Beside the driver of a small bus, the lower body panel meets a side window along a rising seam. A frame member must stand behind that seam.

Datum: y rearward from the front axle, z up from the road.
- Front pillar: its rear face passes through y = -314 at z = 985 and leans back 6.5 degrees.
- Rear pillar: upright, front face at y = 600.
- Both pillars are steel, 40 mm thick across the bus. The member's outer face must be flush with theirs.
- The seam climbs in a straight line from z = 998 at the front pillar to 1,194 at the rear one. Back at least 25 mm of the panel below it, and reach past it.
- Somebody leaning on the wall: 500 N sideways at mid-length.
- 100 a year, for both sides of the bus; one part should fit either.

The seam climbs at about 12 degrees, so the member does too. Its centreline starts at z = 985 and runs 12 to 15 mm below the seam. On a 40 mm tube the flat between the rounded corners is 31 mm high. It backs 28 to 31 mm of the panel and ends 1 to 3 mm above the seam.

Square tube 40 x 40 x 3 in S355 is flush with the pillars on both faces. The push gives 500 N x 0.934 m / 4 = 117 N m; over 4.8 cm³ that is 24 MPa, so the wall can be thin.

Both ends are mitred on the saw. The rear cut is 12 degrees, to meet the upright pillar. The front cut is 18.5 degrees, because the pillar's 6.5 degrees of lean adds to the slope. The length along the centreline is 934 mm. Both cuts run square across the bus, so the same piece fits either side. It is welded in and painted with the frame.

The part in CadQuery (millimetres):

```python
"""Lower cab rail, drawn along its own length: the origin is the front end of its centreline, z leads to the rear end, and x points up, square to the slope."""

import math
import cadquery as cq

HALF_WIDTH = 1040
NOSE_Y, NOSE_R, NOSE_CORNER = -775, 3000, 200
RAKE = 6.5
KNEE_Z = 905
SMALL = (40, 40, 3)
TUBE_CORNER = 1.5
PILLAR_B = 630
BOW_LEG = 60
TAN = math.tan(math.radians(RAKE))

NOSE_DEEP = NOSE_R - math.sqrt((NOSE_R - NOSE_CORNER) ** 2 - (HALF_WIDTH - NOSE_CORNER) ** 2)


def raked(z, behind=0):
    """The y at which the side meets the raked nose, or a line that far behind it."""
    return NOSE_Y + (NOSE_DEEP + behind) / math.cos(math.radians(RAKE)) + (z - KNEE_Z) * TAN


z, slope = 985, 12  # height at the A pillar, slope
length = (PILLAR_B - 30 - raked(z, BOW_LEG + 60)) / math.cos(math.radians(slope))
start = math.tan(math.radians(slope + RAKE))
end = math.tan(math.radians(slope))

w, h, wall = SMALL
r = TUBE_CORNER * wall

bore = (
    cq.Workplane("XY", origin=(0, 0, -100))
    .rect(w - 2 * wall, h - 2 * wall)
    .extrude(length + 200)
    .edges("|Z")
    .fillet(r - wall)
)
tube = (
    cq.Workplane("XY", origin=(0, 0, -100))
    .rect(w, h)
    .extrude(length + 200)
    .edges("|Z")
    .fillet(r)
    .cut(bore)
)

# side view between the two mitred ends, wider than the tube
mitres = (
    cq.Workplane("XZ")
    .polyline([(-w, -w * start), (w, w * start), (w, length + w * end), (-w, length - w * end)])
    .close()
    .extrude(h, both=True)
)

result = tube.intersect(mitres)
```
